- Turns a piston's 5.12 mm rise into 4 mm of outward travel on three jaws, 120° apart, and pulls them back.
- Datum: end face of the piston rod, cam in its low position.
- Rod: 19.9 across; pilot bore 16.5, 2.5 deep, then M16 × 1 down to 21.5.
- Fixed tube on the centre line: 11.5 across.
- Jaw hooks: T-heads 7.98 wide and 2.88 thick, web 4, groove behind 3 wide. The head's inner face leans 38° from the axis and passes radius 7.28 at height 8.1. The jaws are fitted first; the cam comes down over them.
- Cover plate above: underside at 13.5.
- Pocket: three arms 17 wide, reaching radius 18.5; screws stand between them.
- Thrust: 692 N up, 568 N down. Greased sliding, 60 cycles a minute. Nitriding is not available.
- Quantity: 1,200 a year.

Screws between the pocket's arms rule out a round cam with deep tracks, so this one has three arms, 14 mm wide and 35 mm across. It is 8.1 mm high: with 5.12 mm of rise, 0.28 mm remains under the cover.

The tracks are 8.4 × 3 mm at 38°, since 4 / 5.12 = tan 38°. They are milled to size with 0.12 mm of play, which costs 0.15 mm of each jaw's stroke but saves grinding. Lips 2.5 mm thick pull the hooks in. A 2 mm chamfer under the rim lets the hooks' tips pass beneath them at assembly.

The material is 16MnCr5 with a thin case; the hub is stopped off. That hub is M16 × 1 with a 16.4 mm pilot. Its weakest section, 14.6 over 11.8 mm, carries 568 N at about 10 MPa. The bore clears the tube by 0.15 mm all round.

CAD program (CadQuery, mm):

```python
"""Cam. Three-armed wedge with inclined T-tracks, on a threaded hub"""

import cadquery as cq
from math import cos, radians, sin, tan

JAW_ANGLES = (-90, 30, 150)
EDGE = 0.3  # broken edges
PILOT_PLAY = 0.1  # on diameter, before the rod's pilot bore is anodised
JAW_STROKE = 4  # each jaw, outward from closed
WEDGE = 38  # degrees from the centre line
PISTON_STROKE = JAW_STROKE / tan(radians(WEDGE))
HEADROOM = 0.3  # cam and hooks under the end plate
BODY_H = 37
PILOT_H = 2
GUIDE_H = 18
SLOT_W = 16
PLATE_T = 2
CAM_D, ARM_W, CROTCH_R, CAM_BORE = 35, 14, 16, 11.8
CAM_LIFT = 0.5  # above the pocket's floor, cam in its low position
TRACK_R = 7.2  # where a track's floor meets the top face
TRACK_W, TRACK_H, TRACK_NECK_W, LIP_T = 8.4, 3, 4.6, 2.5
LIP_LEAD = 2  # chamfer under the rim: it blunts the lips' ends and lets a hook's tip pass beneath them
HUB_THREAD = 16
HUB_L = 20.5
HUB_PILOT_D, HUB_PILOT_L, HUB_RELIEF_D, HUB_RELIEF_W = 16.5, 2, 14.6, 2
TOP_Z = BODY_H + GUIDE_H
PLATE_Z = TOP_Z - PLATE_T
CAM_Z = BODY_H + PILOT_H + CAM_LIFT
CAM_H = round(PLATE_Z - HEADROOM - PISTON_STROKE - CAM_Z, 1)
WEDGE_WAY = (sin(radians(WEDGE)), 0, -cos(radians(WEDGE)))
TRACK_AT = (TRACK_R, 0, CAM_H)


def three_arms(width, length, crotch, height):
    """Block with one arm toward each jaw and round crotches between them."""
    arm = cq.Workplane("XY").box(length, width, height, centered=(False, True, False))
    arms = cq.Workplane("XY")
    for angle in JAW_ANGLES:
        arms = arms.add(arm.rotate((0, 0, 0), (0, 0, 1), angle))
    arms = arms.combine()
    return arms.edges("|Z").filter(lambda e: e.Center().x ** 2 + e.Center().y ** 2 < width ** 2).fillet(crotch)


pilot_d, thread_z = HUB_PILOT_D - PILOT_PLAY, -HUB_PILOT_L - HUB_RELIEF_W
thread_lead = (HUB_THREAD - HUB_RELIEF_D) / 2
pilot_lead = (pilot_d - HUB_THREAD) / 2

hub = (
    cq.Workplane("XZ")
    .polyline([
        (0, 0), (0, -HUB_L), (HUB_THREAD / 2 - thread_lead, -HUB_L), (HUB_THREAD / 2, -HUB_L + thread_lead),
        (HUB_THREAD / 2, thread_z), (HUB_RELIEF_D / 2, thread_z), (HUB_RELIEF_D / 2, -HUB_PILOT_L),
        (pilot_d / 2 - pilot_lead, -HUB_PILOT_L), (pilot_d / 2, -HUB_PILOT_L + pilot_lead), (pilot_d / 2, 0),
    ])
    .close()
    .revolve(360, (0, 0), (0, 1))
)

cam = (
    cq.Workplane("XY")
    .circle(CAM_D / 2)
    .extrude(CAM_H)
    .faces("<Z")
    .chamfer(LIP_LEAD)
    .intersect(three_arms(ARM_W, CAM_D, CROTCH_R, CAM_H))
    .union(hub)
    .faces(">Z")
    .workplane(origin=(0, 0, 0))
    .hole(CAM_BORE)
)
cam = cam.faces("<Z or >Z").edges(cq.selectors.RadiusNthSelector(0)).chamfer(EDGE)

# Across the wedge: x is sideways, y stands square to the sliding face
track = (
    cq.Workplane(cq.Plane(origin=TRACK_AT, xDir=(0, 1, 0), normal=WEDGE_WAY))
    .polyline([
        (0, 0), (TRACK_W / 2, 0), (TRACK_W / 2, TRACK_H), (TRACK_NECK_W / 2, TRACK_H),
        (TRACK_NECK_W / 2, TRACK_H + LIP_T), (SLOT_W / 2, TRACK_H + LIP_T),
        (SLOT_W / 2, TRACK_H + LIP_T + CAM_H), (0, TRACK_H + LIP_T + CAM_H),
    ])
    .mirrorY()
    .extrude(CAM_D / 2, both=True)
)
for angle in JAW_ANGLES:
    cam = cam.cut(track.rotate((0, 0, 0), (0, 0, 1), angle))

result = cam
```
